This piece takes the pull of a cart train from a tow tractor's hitch into its welded steel frame. Heights are from the top of the frame's floor plate, sideways sizes from the middle.

- It stands upright on the floor plate, between two steel walls whose inner faces are 660 mm apart and which rise to 185 mm.
- The hitch is held by four M16 × 40 bolts at ±66 mm, 225 and 335 mm up. They first pass 18 mm of other steel, which lies against this piece's rear face.
- Pull: 4,000 N rearward, 280 mm up.
- A sensor 12 mm thick passes through at 272 mm, and a lead in a grommet for a 30 mm hole at 50 mm, both in the middle.
- Indoor use; 150 a year.

The piece is an upright cantilever with a hitch on it. If only the floor weld held it, the moment there would be 4,000 × 280 = 1,120 Nm. A 20 mm plate 660 mm wide then sees 25 MPa; a 6 mm plate would see 280 MPa, above the yield of S235. The thickness also gives the M16 bolts 20 mm of thread, so nobody has to reach nuts inside the frame.

I laser cut it flat from S235, which welds well, and tap four holes. It fills the 660 mm between the walls up to 185 mm, so three edges can be welded. Above that the bolts are its main load, and it narrows from 540 to 300 mm at its top, 405 mm up. The sensor gets a 20 mm hole and the grommet its 30 mm.

The part in CadQuery (millimetres):

```python
"""Tow plate.

It is drawn where it stands in the tractor: z = 0 is the ground, 65 mm below the floor plate's top, and +y points rearward. Its rear face lies at y = 1454.
"""

import cadquery as cq


def both(points):
    """The left half of an outline, then its mirror image, backward."""
    return [*points, *[(-x, z) for x, z in reversed(points) if x]]


GROUND_GAP = 50
FLOOR_T = 15
FLOOR_TOP = GROUND_GAP + FLOOR_T
SMALL_PORT = 20
WALL_T = 6
BOX_TOP = 250
BOX_IN = 342
WHEEL_WALL_T = 12
BOX_X = BOX_IN - WHEEL_WALL_T
HOUSING_BACK = 1460
TOW_T, TOW_HALF, TOW_TOP = 20, 150, 470
TOW_Y = HOUSING_BACK - WALL_T
TOW_PORT_D = 30
SCANNER_PLUG_Z = 50
TOW_PORT = (0, FLOOR_TOP + SCANNER_PLUG_Z)
HITCH_Z = 345
DRAWBAR = (0, HITCH_Z - 8)
HITCH_BOLT_M = 16
HITCH_BOLTS = [(x, HITCH_Z + z) for x in (-66, 66) for z in (-55, 55)]

result = (
    cq.Workplane("XZ", origin=(0, TOW_Y, 0))
    .polyline(both([(BOX_X, FLOOR_TOP), (BOX_X, BOX_TOP), (TOW_HALF + 120, BOX_TOP), (TOW_HALF, TOW_TOP)]))
    .close()
    .pushPoints([DRAWBAR])
    .circle(SMALL_PORT / 2)
    .pushPoints([TOW_PORT])
    .circle(TOW_PORT_D / 2)
    .pushPoints(HITCH_BOLTS)
    .circle(HITCH_BOLT_M / 2)
    .extrude(TOW_T)
    .faces(">Z")
    .edges("|Y")
    .fillet(20)
)
```
